Sliding plate between a mast carriage and the slew drive that turns a 600 kg panel. Datum: slew axis.
- Rear: four size 30 rail blocks, 120 mm long and 60 mm high, centred at ±78 mm across and ±115 mm up and down; M8 threads at ±30 × ±20 mm in each.
- Front: slew drive of 260 mm diameter with a 100 mm spigot 4 mm high and twelve M12 threads on a 220 mm circle, every 30° from the horizontal.
- A slip ring of 60 mm diameter passes through the middle. Its feet need two M4 threads at ±61 mm on the rear.
- A 19 mm bracket for the ball nut is welded to the rear, 55 mm to one side, from 220 to 300 mm above the axis. Thrust: 6 kN at peak.
- Overhung load: about 3.3 kN·m from panel and gripper.
- Both mounting faces must be flat and parallel.
- 120 a year.

Rail blocks and slew drive both need true faces, and welding on the nut bracket bows the plate. So it is laser-cut from 19.05 mm S355, welded first, then milled 1.5 mm deep on both sides. That leaves 16 mm between the seats.

The body is 280 × 302 mm, just enough for the four blocks, and a tab rises to 305 mm above the axis to back the nut bracket. The 3.3 kN·m over 230 mm between the rails gives 14 kN, or 7 kN per block and 1.8 kN per M8 screw.

The slew drive covers four of the block screws, so all sixteen are countersunk flush with its seat. Its own screws go in from behind. Only six of the twelve are used, all towards the sides, since blocks and rails cover the others. The 100.4 mm bore centres the drive on its spigot and lets the slip ring through.

The part in CadQuery (millimetres):

```python
"""Shift plate. The slew axis stands at x = 0, y = 500, with y upward; the rear face, as rolled, lies on z = 0."""

import math
import cadquery as cq

T19 = 19.05
FACED = 1.5
CLEAR = {3: 3.4, 4: 4.5, 5: 5.5, 6: 6.6, 8: 9, 10: 11, 12: 13.5, 16: 17.5}
UNIT_HOLES = 122
BLOCK, BLOCK_HOLES = (120, 60, 45), [(x, y) for x in (-30, 30) for y in (-20, 20)]
SHIFT_RAILS = (385, 615)
SHIFT_BLOCK_Y = 78
SHIFT_SCREW = (-60, 760)
SHIFT_NUT_Y = -65
SLEW_Z = 500
SLEW_BORE = 90
SLEW_PCD, SLEW_HOLES = 220, (0, 30, 150, 180, 210, 330)  # six of its twelve holes are used


def circle_of(d, angles, centre=(0, 0)):
    """Points on a pitch circle."""
    return [(centre[0] + d / 2 * math.cos(math.radians(a)), centre[1] + d / 2 * math.sin(math.radians(a))) for a in angles]


def seat(x0, x1, y0, y1, z):
    """The cutter for a milled seat, FACED deep, with its low side at z."""
    return cq.Workplane("XY", origin=(x0, y0, z)).box(x1 - x0, y1 - y0, FACED, centered=False)


SHIFT_PLATE_Y, SHIFT_PLATE_Z = SHIFT_BLOCK_Y + 62, (SHIFT_RAILS[0] - 36, SHIFT_RAILS[1] + 36)
SHIFT_BLOCK_SEATS = [(-SHIFT_PLATE_Y, SHIFT_PLATE_Y, *span) for span in ((SHIFT_PLATE_Z[0], SHIFT_RAILS[0] + BLOCK[1] / 2 + 4), (SHIFT_RAILS[1] - BLOCK[1] / 2 - 4, SHIFT_RAILS[1] + BLOCK[1] / 2))]
SLEW_SEAT = (-SHIFT_PLATE_Y, SHIFT_PLATE_Y, SHIFT_PLATE_Z[0], SHIFT_PLATE_Z[1] + 4)


def make_shift_plate():
    y, (z0, z1), tab = SHIFT_PLATE_Y, SHIFT_PLATE_Z, -SHIFT_NUT_Y - T19 / 2
    top = SHIFT_SCREW[1] + 45
    plate = (
        cq.Workplane("XY")
        .polyline([(-y, z0), (y, z0), (y, z1), (tab + 42, z1), (tab + 28, top), (tab - 28, top), (tab - 42, z1), (-y, z1)])
        .close()
        .extrude(T19)
    )
    plate = plate.edges("|Z and (not >Y)").fillet(12)
    plate = plate.edges("|Z and >Y").fillet(10)

    for band in SHIFT_BLOCK_SEATS:
        plate = plate.cut(seat(*band, 0))
    plate = plate.cut(seat(*SLEW_SEAT, T19 - FACED))

    return (
        plate.copyWorkplane(cq.Workplane("XY", origin=(0, 0, T19 - FACED)))
        .pushPoints([(0, SLEW_Z)])
        .hole(SLEW_BORE + 10.4)
        .pushPoints([(s * UNIT_HOLES / 2, SLEW_Z) for s in (-1, 1)])
        .hole(4)
        .pushPoints(circle_of(SLEW_PCD, SLEW_HOLES, (0, SLEW_Z)))
        .hole(CLEAR[12])
        .pushPoints([(s * SHIFT_BLOCK_Y + a, z + b) for s in (-1, 1) for z in SHIFT_RAILS for a, b in BLOCK_HOLES])
        .cskHole(CLEAR[8], 2 * 1.12 * 8, 90)
    )


result = make_shift_plate()
```
